The wrist of a small robot hangs in a fork, on one short pin from each side. Design that pin; both sides are the same. Zero is the outer face of the forearm's bearing, and distances count outward.

- Bearing: 4 bore, from −4 to 0. Only its inner ring may be touched.
- Fork wall: 0.5 to 8, with a 5.00 hole right through.
- An M3 set screw in the wall meets the pin square on, at 4.
- Nothing may stand out beyond the wall.

The pin goes in from outside with the arm assembled, and must come out the same way after years of use. Its worst load is about 90 N across, at the bearing's middle, while the wrist swings slowly. Dry indoor air, no paint or plating. We build 400 arms, so 800 pins a year.

Two diameters do the work: a 3.984 nose slides into the bearing, and a 4.984 body slides into the fork. The step between them meets the inner ring and sets the depth. The load acts 2 mm from that step, so bending is 90 × 2 / 6.28 = 29 MPa, low for stainless 303. This steel turns well and needs no coating; the pin is parted off bar, faced and tapped.

The set screw would raise a burr on a plain pin and jam it in its hole. A waist of 4.5 diameter, from 2 to 5.5, keeps any burr below the surface. It also holds the pin endways.

The body is 7.5 long and ends 0.5 inside the wall. With nothing left to grip, the outer end has an M2.5 thread, 4 deep: a screw turned into it pulls the pin out.

CAD program (CadQuery, mm):

```python
"""Wrist pin. It slides in until its shoulder meets the bearing's inner ring; a set screw holds its waist, and the thread draws it out."""

import math
import cadquery as cq

PITCH = {2: 0.4, 2.5: 0.45, 3: 0.5, 4: 0.7, 5: 0.8}  # ISO metric coarse
LEAD = 0.3  # lead-in at seats and shaft ends
F684 = (4, 9, 4, 10.3, 1)
JOURNAL_PLAY = 0.008
WRIST_PIN, WRIST_PIN_L, WRIST_PIN_WAIST, WRIST_PIN_THREAD = 5, 7.5, (4.5, 2, 5.5), 4  # waist: diameter, from, to


def turned(*profile):
    """A profile of (radius, z) turned about Z."""
    return cq.Workplane("XZ").polyline(profile).close().revolve(360, (0, 0, 0), (0, 1, 0))


def tapped(size, depth):
    """A tapped hole down from the origin, with the pilot drilling that runs on."""
    pilot, end = (size - PITCH[size]) / 2, depth + 2 * PITCH[size]
    return turned((0, 0), (size / 2, 0), (size / 2, -depth), (pilot, -depth), (pilot, -end),
                  (0, -end - pilot * math.tan(math.radians(20))))


nose, r, (waist, start, end) = F684[0] / 2 - JOURNAL_PLAY, WRIST_PIN / 2 - JOURNAL_PLAY, WRIST_PIN_WAIST
part = turned((0, -F684[2]), (nose - LEAD, -F684[2]), (nose, LEAD - F684[2]), (nose, 0), (r, 0), (r, start), (waist / 2, start), (waist / 2, end), (r, end),
              (r, WRIST_PIN_L), (0, WRIST_PIN_L))
part = part.cut(tapped(2.5, WRIST_PIN_THREAD).translate((0, 0, WRIST_PIN_L)))

result = part
```
